Design the body of a 50 ml water tank for a robot that hangs on a window with its X axis pointing up. It feeds a mist disc by gravity.

Sizes in mm from the robot's centre; heights from the base's floor, where it stands. The base holds it with two 2.6 mm self-tapping screws from below, at (12.5, 47) and (98, 43), reaching 6 mm in. The mist disc's soft seal, 16 mm outside and 12 mm inside, presses on the tank's underside round (-2.5, 46.8).

A flat 1.4 mm lid will follow your outline and close the top for good, 23.5 high at most without its filler neck. The neck's cap lets air in as the water goes.

Room: X from -14 to 110, Y from 29. Stay 38 from the centre, where the fan stands, and 6 inside the robot's outline, which is R68.5 about X 72, with a waist at Y 61.5.

Clean water, up to 40 °C. 100,000 a year.

50 ml in this room means using nearly all of it. The outline therefore follows the robot's curved side, steps back round the fan, and runs from X -13 to 108. With 1.4 mm walls and 21.1 mm of height it holds about 51 ml under the lid, brim-full, so there is nothing to spare.

The outlet is an 8 mm hole over the disc, inside the seal's bore. As the robot hangs, it lies near the bottom, and only about 1.4 ml stays below it.

The screws must not open a leak. Each goes into a boss 8.6 mm high that is cored from below to 7.2 mm, so the screw has room and 1.4 mm of wall stays above it.

ABS stands clean water and welds well to a lid of the same material. The body is injection moulded as an open tray, parted at its rim. The walls lean by 0.7 degrees, so the core pulls straight out.

The part in FreeCAD (millimetres):

```python
"""Tank. Z counts from the glass; the base's floor, on which the tank stands, is at Z 20."""

import math
import FreeCAD as App
import Part
from FreeCAD import Vector

WALL = 2
DRAFT = 0.7
BASE_Z = 18
FLOOR_Z = BASE_Z + WALL
PILOT = {2.9: 2.2, 2.6: 2, 2.2: 1.7}
BOSS = {2.9: 6.2, 2.6: 5.6, 2.2: 4.8}
TANK = [(-13, 38.3, 3), (13, 38.3, 10), (27, 30.3, 10), (108, 30.3, 4), (108, 51, 4), (89, 61.2, 40), (66, 61.6, 60), (21, 55.3, 100), (-13, 55.5, 3)]
TANK_WALL = 1.4
TANK_TOP = 42.5
TANK_FOOT = -0.25
TANK_BOSS_H = 8.6
TANK_SCREWS = [(12.5, 47), (98, 43)]
NOZZLE_AT = (-2.5, 46.8)
NOZZLE_HOLE = 8


def tan(angle):
    return math.tan(math.radians(angle))


def plan(corners, grow=0.0, z=0.0):
    """An outline through corners (x, y, radius), anticlockwise, grown all round."""
    arcs = []
    for before, here, after in zip(corners[-1:] + corners[:-1], corners, corners[1:] + corners[:1]):
        p = Vector(*here[:2], z)
        u, v = (p - Vector(*before[:2], z)).normalize(), (Vector(*after[:2], z) - p).normalize()
        turn = math.copysign(1, u.cross(v).z)
        m, n = (Vector(w.y, -w.x, 0) * turn for w in (u, v))
        centre, r = p - (m + n) * (here[2] / (1 + m.dot(n))), here[2] + turn * grow
        arcs.append([centre + w * r for w in (m, (m + n).normalize(), n)])
    edges = []
    for a, b in zip(arcs, arcs[1:] + arcs[:1]):
        edges += [Part.Arc(*a).toShape(), Part.LineSegment(a[2], b[0]).toShape()]
    return Part.Wire(edges)


def drafted(corners, grow, root, tip, draft=DRAFT):
    """An outline drawn from height root to height tip, where it has that growth; it widens toward the root."""
    return Part.makeLoft([plan(corners, grow, tip), plan(corners, grow + abs(tip - root) * tan(draft), root)], True, True)


def peg(d, root, tip, at=(0, 0), draft=DRAFT):
    """A boss, d across at its tip."""
    return Part.makeCone(d / 2 + (tip - root) * tan(draft), d / 2, tip - root, Vector(*at, root))


def seat(d, mouth, floor, at=(0, 0), lead_in=0.5, draft=0.0):
    """A blind hole with a lead-in, d across at its floor."""
    r = d / 2
    neck = r + (floor - mouth) * tan(draft)
    lead = Part.makeCone(r + 0.5, neck, lead_in, Vector(*at, mouth))
    return lead.fuse(Part.makeCone(neck, r, floor - mouth - lead_in, Vector(*at, mouth + lead_in)))


def pilot(size, mouth, floor, at=(0, 0)):
    """The cored hole for a self-tapping screw."""
    return seat(PILOT[size], mouth, floor, at, draft=0.5)


# Screwed to the base from below, with its outlet on the mist seal
top = TANK_TOP - TANK_WALL
tank = drafted(TANK, TANK_FOOT, top, FLOOR_Z)
tank = tank.cut(drafted(TANK, TANK_FOOT - TANK_WALL, top, FLOOR_Z + TANK_WALL))
for at in TANK_SCREWS:
    tank = tank.fuse(peg(BOSS[2.6], FLOOR_Z + 1, FLOOR_Z + TANK_BOSS_H, at)).removeSplitter()
    tank = tank.cut(pilot(2.6, FLOOR_Z, FLOOR_Z + TANK_BOSS_H - TANK_WALL, at))
tank = tank.cut(Part.makeCylinder(NOZZLE_HOLE / 2, TANK_WALL, Vector(*NOZZLE_AT, FLOOR_Z)))

result = tank.removeSplitter()
Part.show(result)
```
